A delivery robot scans the room through a slot in its base. This bracket holds the scanner at the slot's height and lets it come out from below. One per robot, 2,000 a year.

Measured from the scanner's axis and the underside of the 4 mm chassis plate:
- Scanner: 77 mm round, 190 g, with four M3 threads on a 40 mm square in its base. Its base must lie level, 42 mm above the plate's underside.
- Plate opening: 87 mm wide, from 41.5 mm ahead of the axis to 53.5 mm behind it. For the plug, a notch 24 mm wide runs on to 77.5 mm behind the axis.
- Tapped M4 holes in the plate: 53.5 mm to each side, 20 mm ahead and behind.
- The scanner's plug points rearward, to 66.5 mm behind the axis, and its lead needs a free way down.
- Indoors, over damp floors.

The scanner must sit above the plate but be fitted from beneath it. A hat section does this: its flanges screw against the plate's underside, and its crown rises through the opening to carry the scanner.

I fold it from 1.5 mm galvanised sheet, laser-cut first. At 190 g the load is slight, and the zinc comes with the sheet. Four bends make the whole part.

It is 43.5 mm high, since the flange's own 1.5 mm lies below the plate: 43.5 − 1.5 = 42. Inside it is 80 mm wide, so outside it is 83 mm and passes the 87 mm opening with 2 mm a side. At 60 mm long it leaves the rear of the opening free for plug and lead.

The hat is open below, so a screwdriver reaches the four M3 screws in the crown. The flanges have 5 mm holes for M4, which allow for the scatter of the bends.

The part in CadQuery (millimetres):

```python
"""Lidar bracket. z = 0 is the flanges' underside, 1.5 mm below the chassis plate's underside."""

import cadquery as cq

SHEET_T, HAT_FLANGE = 1.5, 20
LIDAR_SEAT = (80, 60, 43.5)
LIDAR_PITCH = 40
CLEAR = {3: 3.4, 4: 4.5, 5: 5.5, 6: 6.6}  # clearance holes
SIDES = (-1, 1)


def both_sides(corners):
    """The corners of the right half, followed by their mirror images."""
    return [*corners, *((-c[0], *c[1:]) for c in reversed(corners))]


def grid(pitch_x, pitch_y, at=(0, 0)):
    return [(at[0] + s * pitch_x / 2, at[1] + t * pitch_y / 2) for s in SIDES for t in SIDES]


hat_pitch = lambda width: width + 2 * SHEET_T + HAT_FLANGE + 4


def hat(width, length, height, pitch, holes, hole_d):
    """A hat section, width inside, that stands on its two flanges."""
    t, half = SHEET_T, width / 2
    outer = [(half + t + HAT_FLANGE, t), (half + t, t, t), (half + t, height, 2 * t)]
    inner = [(half + t + HAT_FLANGE, 0), (half, 0, 2 * t), (half, height - t, t)]
    corners = both_sides(outer) + both_sides(inner)[::-1]
    sheet = (
        cq.Workplane("XZ")
        .polyline([c[:2] for c in corners])
        .close()
        .extrude(length / 2, both=True)
    )
    for x, z, radius in (c for c in corners if len(c) == 3):
        sheet = sheet.edges(cq.selectors.NearestToPointSelector((x, 0, z))).fillet(radius)
    return (
        sheet.copyWorkplane(cq.Workplane("XY", origin=(0, 0, height)))
        .pushPoints(grid(hat_pitch(width), pitch))
        .hole(5)
        .copyWorkplane(cq.Workplane("XY", origin=(0, 0, height)))
        .pushPoints(holes)
        .hole(hole_d)
    )


result = hat(*LIDAR_SEAT, LIDAR_PITCH, grid(LIDAR_PITCH, LIDAR_PITCH), CLEAR[3])
```
